A toy drone drifts into walls, and its blades must not touch them. Design the removable bumper for one rotor.

Datum: the motor axis, z up from the shell seam, 0 degrees pointing away from the craft.
- Blades: tip radius 28.8 mm, between z = 18 and 21. Hub 4.2 mm across.
- Pod: radius 7.7 mm at z = 0 and 7.45 at z = 8; a cap of 6.3 mm radius from z = 8.5, narrowing to 6.15 at its top, z = 12.5.
- Three raised frames on the pod at 0 and ±71 degrees, 4.2 mm wide, radius 8.6 mm, undersides at z = 0, tops sloping.
- The arm joins at about 180 degrees; keep 50 degrees each side of it free.

A wall may touch anywhere within 60 degrees of the 0 line, with a peak of 4.4 N. Stay within 40 mm of the axis. It goes on from above by hand, without tools, while the propeller is off. Dry rooms, 400,000 a year, as light as possible.

The part must spread over the frames and flex in a bump, so it is nylon 6, injection moulded.

A cap sits on the pod, and a band 0.25 mm below the frames clicks under them. The band's inner radius is 8.25 mm against 8.6 mm on the frames, a catch of 0.35 mm. Both are open rings of 234 degrees, which lets them spread and leaves the arm free. Legs join them, 0.04 mm tight on the pod so that the guard doesn't rattle.

The rail covers 128 degrees at z = 17.2 to 20.2, level with the tips and 4.5 mm outside them. Two struts at ±42 degrees run out low, well under the blades, and then climb to it. A bump over one strut gives 4.4 N x 17 mm / 1.4 mm³ = 53 MPa where its channel begins, near yield; strength and travel must be tested.

A brace ties the struts together. Rail and brace are cored from below, and the rising part of each strut is channelled, to save weight.

CAD program (build123d, mm):

```python
"""Guard."""

import math
from build123d import *

GAP = 0.1  # the flare of a strut lies so far below the top of the band, and each wall of a cored groove leans so far
POD_R = 7.7
POD = [(7.3, -14), (7.45, -8), (POD_R, 0), (7.45, 8), (7.3, 14)]  # radius, height
CAP_R = 6.3
CAP_TOP = 12.5
GUARD_ARC, GUARD_T, GUARD_HOLE_R = 234, 0.9, 4
SKIRT_R, SKIRT_FOOT = 7.45, 9.5
SNAP_ROOM = 0.25  # between the band and the frames that it clicks under, with the cap seated
BAND_R, BAND_T, BAND_TOP, BAND_FOOT, LEG_R = 8.25, 0.95, -SNAP_ROOM, -2, 7.8
GUARD_GRIP = 0.04  # legs and collar are this much tight on the pod
STRUT_ANGLE, STRUT_W, STRUT_H, STRUT_Z, STRUT_KNEE, STRUT_SLOPE, STRUT_BEND = 42, 3, 2.2, -0.5, 23.3, 60, 8
CHANNEL_W, CHANNEL_DEEP, CHANNEL_FROM, CHANNEL_TOP = 1.3, 1.35, 24, 15.6  # the struts are solid from the band to the knee
STRUT_FLARE, FLARE_R = 1.6, 11.5
LEG_W, END_LEG_ANGLE, END_LEG_W, FIN_R = 2.8, 103, 3.9, 9.4
BRACE_R, BRACE_W = 15.9, 2.2
RAIL_ARC, RAIL_IN, RAIL_OUT, RAIL_Z, RAIL_H = 128, 33.3, 35.7, 17.2, 3
CORE_W, RAIL_CORE_H, RAIL_LAND = 1.05, 2.1, 4  # brace and rail are cored from below, but for so many degrees of the rail, and twice as many of the brace, each side of a strut


def tan(degrees):
    return math.tan(math.radians(degrees))


def turned(profile, arc=360, middle=180):
    """A profile of (radius, height) revolved about z through an arc."""
    with BuildPart() as ring:
        with BuildSketch(Plane.XZ.rotated((0, 0, middle - arc / 2))):
            Polygon(*profile, align=None)
        revolve(axis=Axis.Z, revolution_arc=arc)
    return ring.part


def mirrored(half):
    """An outline from its +x half."""
    return [*half, *[(-x, y) for x, y, *_ in half[::-1] if x]]


def strut_section(width):
    """A rounded bar whose sides bulge a little, for draft."""
    half, high = width / 2, STRUT_H / 2
    with BuildSketch() as bar:
        with BuildLine():
            right = ThreePointArc((half - 0.15, -high), (half, 0), (half - 0.15, high))
            left = ThreePointArc((0.15 - half, high), (-half, 0), (0.15 - half, -high))
            Line(right @ 1, left @ 0)
            Line(left @ 1, right @ 0)
        make_face()
        fillet(bar.vertices(), 0.35)
    return bar.sketch


def along_strut(section, start, top):
    """A section swept outward from the radius start, round the knee, and up to the height top."""
    with BuildPart() as bar:
        with BuildLine(Plane.XZ) as path:
            FilletPolyline((start, STRUT_Z), (STRUT_KNEE, STRUT_Z), (STRUT_KNEE + (top - STRUT_Z) / tan(STRUT_SLOPE), top), radius=STRUT_BEND)
        with BuildSketch(Plane.YZ.offset(start)):
            with Locations((0, STRUT_Z)):
                add(section)
        sweep(path=path.wire())
    return bar.part


def strut_channel():
    """The groove along the underside of a strut."""
    with BuildSketch() as groove:
        Polygon(*mirrored([(CHANNEL_W / 2 + 0.1, -STRUT_H), (CHANNEL_W / 2 - 0.08, CHANNEL_DEEP - STRUT_H / 2)]), align=None)
        fillet(groove.vertices().group_by(Axis.Y)[-1], 0.25)
    with BuildPart() as channel:
        add(along_strut(groove.sketch, BRACE_R, CHANNEL_TOP))
        split(bisect_by=Plane.YZ.offset(CHANNEL_FROM))
    return channel.part


def guard_strut():
    with BuildPart() as strut:
        add(along_strut(strut_section(STRUT_W), BAND_R + 0.5, RAIL_Z + 1.5))
        with BuildSketch(Plane.XY.offset(BAND_TOP - GAP)):  # its root flares into the band
            with BuildLine():
                root, side = BAND_R + 0.05, STRUT_W / 2 - 0.25
                flare = RadiusArc((root, side + STRUT_FLARE), (FLARE_R, side), -2 * STRUT_FLARE - 0.8)
                Polyline(flare @ 1, (FLARE_R, 0), (root + 0.5, 0), flare @ 0)
            make_face()
            mirror(about=Plane.XZ)
        extrude(amount=STRUT_H / 2, dir=(0, 0, -1))
    return strut.part


def guard_leg(width, crown):
    """A leg along +x from the band up to the cap, which presses on the flank of the pod; crown is the outline of its top."""
    flank = [(POD[3][0] + 0.02 - GUARD_GRIP, POD[3][1]), (POD_R - 0.02 - GUARD_GRIP, 2), (POD_R - 0.01, 0)]
    with BuildPart() as leg:
        with BuildSketch(Plane.YZ):
            Polygon(*mirrored([(width / 2, BAND_FOOT), (width / 2 - 0.15, CAP_TOP + GUARD_T)]), align=None)
        extrude(amount=12)
        add(turned([*flank, (LEG_R, BAND_FOOT + 0.5), (BAND_R + 0.3, BAND_FOOT), *crown, (SKIRT_R - 0.4, SKIRT_FOOT), (SKIRT_R - 0.08, SKIRT_FOOT)], 60, 0), mode=Mode.INTERSECT)
    return leg.part


def guard_cores():
    """The grooves in the underside of the brace, and of the rail between the struts and beyond each."""
    def groove(radius, foot, deep):
        return [(radius + x, foot + z) for x, z in mirrored([(CORE_W / 2, 0), (CORE_W / 2 - GAP, deep)])]

    inner, tip = STRUT_ANGLE + RAIL_LAND, RAIL_ARC / 2 - RAIL_LAND / 2
    rail = groove((RAIL_IN + RAIL_OUT) / 2, RAIL_Z, RAIL_CORE_H)
    return [turned(groove(BRACE_R, STRUT_Z - STRUT_H / 2, CHANNEL_DEEP), 2 * (STRUT_ANGLE - 2 * RAIL_LAND), 0), turned(rail, 2 * (STRUT_ANGLE - RAIL_LAND), 0),
            *[turned(rail, tip - inner, side * (tip + inner) / 2) for side in (-1, 1)]]


outer, top = BAND_R + BAND_T, CAP_TOP + GUARD_T
with BuildPart() as guard:
    with BuildSketch(Plane.XZ.rotated((0, 0, -GUARD_ARC / 2))) as collar:  # cap over the pod, and the band that snaps under its frames
        Polygon((GUARD_HOLE_R, CAP_TOP), (CAP_R - 0.15 - GUARD_GRIP, CAP_TOP), (CAP_R - 0.04 - GUARD_GRIP, SKIRT_FOOT + 1), (CAP_R + 0.35, SKIRT_FOOT), (SKIRT_R, SKIRT_FOOT),
                (SKIRT_R - 0.1, top), (GUARD_HOLE_R, top), align=None)
        fillet(collar.vertices().group_by(Axis.Y)[-1], 0.4)
        Polygon((BAND_R + 0.3, BAND_FOOT), (outer, BAND_FOOT), (outer, BAND_TOP), (BAND_R, BAND_TOP), (BAND_R, BAND_FOOT + 0.5), align=None)
    revolve(axis=Axis.Z, revolution_arc=GUARD_ARC)
    with Locations(Rot(0, 0, STRUT_ANGLE), Rot(0, 0, -STRUT_ANGLE)):
        add(guard_leg(LEG_W, [(outer, BAND_TOP), (outer - 0.35, SKIRT_FOOT - 0.1), (outer - 0.6, SKIRT_FOOT + 0.6), (outer - 1.1, SKIRT_FOOT + 1), (SKIRT_R - 0.4, SKIRT_FOOT + 1)]))
        add(guard_strut())
    with Locations(Rot(0, 0, END_LEG_ANGLE), Rot(0, 0, -END_LEG_ANGLE)):
        add(guard_leg(END_LEG_W, [(outer, BAND_TOP), (outer - 0.4, SKIRT_FOOT + 0.2), (outer - 0.8, SKIRT_FOOT + 0.7), (SKIRT_R - 0.4, SKIRT_FOOT + 0.7)]))
    with Locations(Rot(0, 0, GUARD_ARC / 2), Rot(0, 0, -GUARD_ARC / 2)):  # a fin stiffens each end
        add(guard_leg(1.1, [(FIN_R, BAND_FOOT), (FIN_R - 0.3, SKIRT_FOOT + 0.7), (SKIRT_R - 0.4, top - 0.1)]))
    with BuildSketch(Plane.XZ.rotated((0, 0, -STRUT_ANGLE))):
        with Locations((BRACE_R, STRUT_Z)):
            add(strut_section(BRACE_W))
        scale(by=0.95, about=(BRACE_R, STRUT_Z, 0))
    revolve(axis=Axis.Z, revolution_arc=2 * STRUT_ANGLE)
    with BuildSketch(Plane.XZ.rotated((0, 0, -RAIL_ARC / 2))) as rail:
        Polygon((RAIL_IN, RAIL_Z), (RAIL_OUT, RAIL_Z), (RAIL_OUT - 0.1, RAIL_Z + 0.55 * RAIL_H), (RAIL_OUT - 0.8, RAIL_Z + RAIL_H), (RAIL_IN + 0.15, RAIL_Z + RAIL_H), align=None)
        fillet(rail.vertices().sort_by(Axis.Y)[2:], 0.5)
    revolve(axis=Axis.Z, revolution_arc=RAIL_ARC)
    with Locations(Rot(0, 0, STRUT_ANGLE), Rot(0, 0, -STRUT_ANGLE)):
        add(strut_channel(), mode=Mode.SUBTRACT)
    add(guard_cores(), mode=Mode.SUBTRACT)

result = guard.part
```
